This is the visible forearm of a collaborative robot, between the elbow casting and the first wrist joint. Their port faces are 250 mm apart.

From each port face a plug 69.88 mm across reaches 20 mm into the tube. Each plug takes a 4 mm cross pin, 13 mm from its port face, both on the same side. The elbow plug seats on its own nose, so the tube must not touch the elbow's port face. Rubber bands 74 mm across lie next to both ends.

Wires pass inside, and so do eight M5 screws whose heads span 54.5 mm. A cable is strapped along the outside.

At peak the elbow end sees 280 N m of bending, with 54 N m of twist. Holding 5 kg, bending runs from 40 N m at the elbow to 15 at the wrist, and the tool end, about 315 mm beyond mid-tube, should sag less than 0.15 mm from this part. Make it light; 500 a year.

Stiffness for little mass asks for the largest diameter that looks right, and 74 mm runs level with the bands at both ends. With a 3 mm wall in 6061-T6 the section has 422,000 mm⁴. A mean of 28 N m over 250 mm turns the end by 0.00024 rad, which is less than 0.1 mm at the tool.

I turn it, because both ends need true seats. They are bored to 70 mm, 20 deep at the wrist and 19.8 at the elbow, which leaves 0.06 mm all round the plugs for adhesive. The wall there is 2 mm, and 280 N m gives 35 MPa, low enough for the pin holes too. Between the seats the bore is 68 mm, well clear of the screws.

The tube is 249.8 mm long. The missing 0.2 mm lies at the elbow, so that the plug's nose and not the tube takes the clamping. One 4 mm hole at each end takes the pin. The outside is painted white.

The model, in OpenSCAD:

```openscad
// Forearm tube.

$fn = 180;

FOREARM = 376;
EDGE = 0.3;
SMALL_NECK = 44;
SMALL_PORT = 51;

// seat and plug
TUBE_D = 74;
TUBE_WALL = 3;
SEAT_D = 70;
SEAT = 20;

// ISO 8740, solid and driven in wet with the adhesive, so that it seals its hole
PIN_D = 4;
PIN_LENGTH = 8;
PIN_Z = 13;

ROOT_GAP = 0.2;
BEND_NECK = 68;
BEND_PORT = BEND_NECK + SMALL_PORT - SMALL_NECK;
FORE_LENGTH = FOREARM - BEND_PORT - SMALL_PORT;  // between the ports

eps = 1;

module forearm_tube_section() {
    r = TUBE_D / 2;
    seat_r = SEAT_D / 2;
    bore_r = r - TUBE_WALL;
    start = ROOT_GAP;
    end = FORE_LENGTH;

    polygon([
        [seat_r, start + EDGE], [seat_r + EDGE, start],
        [r - EDGE, start], [r, start + EDGE],
        [r, end - EDGE], [r - EDGE, end],
        [seat_r + EDGE, end], [seat_r, end - EDGE],
        [seat_r, end - SEAT], [bore_r, end - SEAT],
        [bore_r, SEAT], [seat_r, SEAT]
    ]);
}

module pin_hole() {
    translate([-TUBE_D / 2 - eps, 0, 0])
        rotate([0, 90, 0])
            cylinder(d = PIN_D, h = PIN_LENGTH);
}

difference() {
    rotate_extrude() forearm_tube_section();

    for (z = [PIN_Z, FORE_LENGTH - PIN_Z])
        translate([0, 0, z]) pin_hole();
}
```
